Two antennas must sit at the tail of a small quadcopter, clear of its boards. Please design one piece that holds both. Zero is midway between the two tail posts, on the lower deck.

- Posts: hexagonal, 5 mm across flats, 30 mm tall, 10 mm to each side. The upper deck goes on after your part.
- Video socket: SMA, 6.35 mm thread 11 mm long, with an 8 mm hexagon behind the panel. It sits 10 mm behind the posts and 19.35 mm up, and points backward, 35 degrees above level. It must not turn when an antenna is screwed on.
- Receiver antenna: a level rubber bar, 4 mm thick, lying crosswise 28.6 mm behind the posts and 4.85 mm up. Grip it about 16 mm to each side; it should go in and out by hand.

Expect knocks on the antennas, and -10 to +40 C. It must be light. 1,500 a year.

Sleeves, a leaning panel and struts in several directions would need a mould with slides, hard to pay back at 1,500 a year. I print the holder in PA12 powder, which needs no supports under the overhangs and is tough enough for knocks.

Two sleeves with a 6.1 mm bore slide over the posts, which measure 5.8 mm over their corners. They are 29.7 mm tall, so the upper deck traps them with 0.15 mm of play at each end and no screws are needed.

The panel is 2.4 mm thick and stiffened by two ribs. A six-sided seat behind it, 8.3 mm across flats, takes the socket's hexagon and stops it from turning.

Struts 2.6 mm wide run from sleeves and panel to two eyes. Each eye has a 3.7 mm bore, which squeezes the bar by 0.3 mm, and a 3.2 mm mouth that opens backward. The rubber gives way as the bar is pushed in, so the stiff nylon needn't flex. A small extra hole in the panel takes a second antenna's stem.

CAD program (FreeCAD, mm):

```python
"""Tail holder, drawn where it sits on the quadcopter: x to the right, y forward, z up. The brief's zero lies at (0, -121, 12.65)."""

import math
import FreeCAD as App
import Part
from FreeCAD import Vector

BUTTON_H = 1.65
PLATE_T = 2.5
ARM_T = 6
POST_H = 30
Z_BOTTOM = BUTTON_H
Z_ARM = Z_BOTTOM + PLATE_T
Z_MIDDLE = Z_ARM + ARM_T
Z_DECK = Z_MIDDLE + PLATE_T
Z_TOP = Z_DECK + POST_H
TAIL_POST = (10, -121)
CHAMFER = 0.3
SLEEVE_D, SLEEVE_BORE, SLEEVE_LEAD_IN, HOLDER_PLAY = 8.1, 6.1, 0.4, 0.15
SMA_AT, SMA_LEAN, SMA_PLATE_T = (-131, 32), 35, 2.4
SMA_PLATE = [(12.5, 11.5, 1), (5.5, -7.8, 3)]
SMA_RIB, SMA_RIB_W, SMA_RIB_H = ((9.6, 9.5), (5.6, -4)), 1.6, 2
SMA_KEY_AF, SMA_KEY_WALL, SMA_KEY_H = 8.3, 1.5, 1.6  # a six-sided seat keeps the socket from turning with its antenna
SMA_HOLE = 6.6
EYE_AT, EYE_D, EYE_W, EYE_BORE, EYE_MOUTH, STRUT = (16, -149.6, 17.5), 8, 4.4, 3.7, 3.2, 2.6  # the eyes squeeze the dipole's rubber bar by 0.3
DIPOLE_D = 4


def bends(corners):
    """For each corner (point, radius): where its arc starts, its middle and where it ends."""
    out = []
    for k, (at, radius) in enumerate(corners):
        back, ahead = ((corners[(k + step) % len(corners)][0] - at).normalize() for step in (-1, 1))
        half = back.getAngle(ahead) / 2
        reach = radius / math.tan(half)
        middle = (back + ahead).normalize() * (radius / math.sin(half) - radius)
        out.append((at + back * reach, at + middle, at + ahead * reach))
    return out


def outline(corners):
    """A face of straight lines and arcs from corners (x, y, radius)."""
    arcs = bends([(Vector(x, y, 0), radius) for x, y, radius in corners])
    edges = []
    for (start, middle, end), following in zip(arcs, arcs[1:] + arcs[:1]):
        edges.append(Part.Arc(start, middle, end).toShape())
        edges.append(Part.LineSegment(end, following[0]).toShape())
    return Part.Face(Part.Wire(edges))


def both_halves(half):
    """The corners of a right half and of its mirror image."""
    return half + [(-x, y, radius) for x, y, radius in reversed(half) if x]


def pair(point):
    return [point, (-point[0], point[1])]


def slot(start, end, width, z):
    """A face with round ends centred on start and end."""
    a, b = Vector(*start, z), Vector(*end, z)
    along = (b - a).normalize() * (width / 2)
    across = Vector(-along.y, along.x, 0)
    return Part.Face(Part.Wire([
        Part.LineSegment(a - across, b - across).toShape(),
        Part.Arc(b - across, b + along, b + across).toShape(),
        Part.LineSegment(b + across, a + across).toShape(),
        Part.Arc(a + across, a - along, a - across).toShape(),
    ]))


def hexagon(across, z):
    """A six-sided face, measured across its flats, with a corner on x."""
    radius = across / 2 / math.cos(math.radians(30))
    points = [Vector(radius * math.cos(math.radians(60 * k)), radius * math.sin(math.radians(60 * k)), z) for k in range(6)]
    return Part.Face(Part.makePolygon(points + points[:1]))


SMA_PLANE = App.Placement(Vector(0, *SMA_AT), App.Rotation(Vector(1, 0, 0), 90 - SMA_LEAN))


def on_sma(shape):
    return shape.transformed(SMA_PLANE.toMatrix())


eye_x, eye_y, eye_z = EYE_AT
low, high = Z_DECK + HOLDER_PLAY, Z_TOP - HOLDER_PLAY
foot = SMA_PLANE.multVec(Vector(SMA_PLATE[1][0] - 1, SMA_PLATE[1][1] + 1.8, -SMA_PLATE_T / 2))
struts = (((TAIL_POST[0] + 2, TAIL_POST[1] - 1.5, high - 3.5), (eye_x, eye_y + 2, eye_z + 1.8), STRUT + 1),
          ((TAIL_POST[0] + 1.5, TAIL_POST[1] - 2.8, low + 1.9), (eye_x, eye_y + 2, eye_z - 1), STRUT + 0.6),
          ((foot.x, foot.y, foot.z), (eye_x - 0.6, eye_y + 2.5, eye_z + 0.5), STRUT))

# sleeve, struts, eye and rib on either side
parts = []
for side in (1, -1):
    parts.append(Part.makeCylinder(SLEEVE_D / 2, high - low, Vector(side * TAIL_POST[0], TAIL_POST[1], low)))
    for (x1, y1, z1), (x2, y2, z2), depth in struts:
        start, end = Vector(side * x1, y1, z1), Vector(side * x2, y2, z2)
        run = end - start
        across = run.cross(Vector(0, 0, 1))
        place = App.Placement(start, App.Rotation(across, run.cross(across), run, "ZXY"))
        section = outline(both_halves([(STRUT / 2, depth / 2, 0.6), (STRUT / 2, -depth / 2, 0.6)]))
        parts.append(section.extrude(Vector(0, 0, run.Length)).transformed(place.toMatrix()))
    parts.append(Part.makeCylinder(EYE_D / 2, EYE_W, Vector(side * eye_x - EYE_W / 2, eye_y, eye_z), Vector(1, 0, 0)))
    rib_start, rib_end = [(side * x, y) for x, y in SMA_RIB]
    rib = slot(rib_start, rib_end, SMA_RIB_W, -SMA_PLATE_T / 2)
    parts.append(on_sma(rib.extrude(Vector(0, 0, SMA_PLATE_T / 2 + SMA_RIB_H))))

# antenna plate and key
plate = on_sma(outline(both_halves(SMA_PLATE)).extrude(Vector(0, 0, -SMA_PLATE_T)))
key = on_sma(hexagon(SMA_KEY_AF + 2 * SMA_KEY_WALL, -SMA_PLATE_T).extrude(Vector(0, 0, -SMA_KEY_H)))
holder = plate.multiFuse([key] + parts).removeSplitter()

holder = holder.cut(on_sma(hexagon(SMA_KEY_AF, -SMA_PLATE_T).extrude(Vector(0, 0, -SMA_KEY_H))))
hole_h = 2 * SMA_PLATE_T + 1
holder = holder.cut(on_sma(Part.makeCylinder(SMA_HOLE / 2, hole_h, Vector(0, 0, -hole_h / 2))))
holder = holder.cut(on_sma(Part.makeCylinder(1.8, hole_h, Vector(0, 7.6, -hole_h / 2))))  # for a second antenna's stem
for x, y in pair(TAIL_POST):
    holder = holder.cut(Part.makeCylinder(SLEEVE_BORE / 2, POST_H, Vector(x, y, low)))
    holder = holder.cut(Part.makeCone(SLEEVE_BORE / 2 + SLEEVE_LEAD_IN, SLEEVE_BORE / 2, SLEEVE_LEAD_IN, Vector(x, y, low)))

# the dipole's seat and its mouth, through both eyes
lips = [(0, EYE_MOUTH / 2), (-EYE_BORE / 2, EYE_MOUTH / 2), (-EYE_D / 2 - 0.5, DIPOLE_D / 2 + CHAMFER)]
points = [Vector(-2 * eye_x, eye_y + y, eye_z + z) for y, z in lips + [(y, -z) for y, z in lips[::-1]]]
mouth = Part.Face(Part.makePolygon(points + points[:1])).extrude(Vector(4 * eye_x, 0, 0))
seat = Part.makeCylinder(EYE_BORE / 2, 4 * eye_x, Vector(-2 * eye_x, eye_y, eye_z), Vector(1, 0, 0))
holder = holder.cut(seat.fuse(mouth).removeSplitter())

result = holder.removeSplitter()
Part.show(result)
```
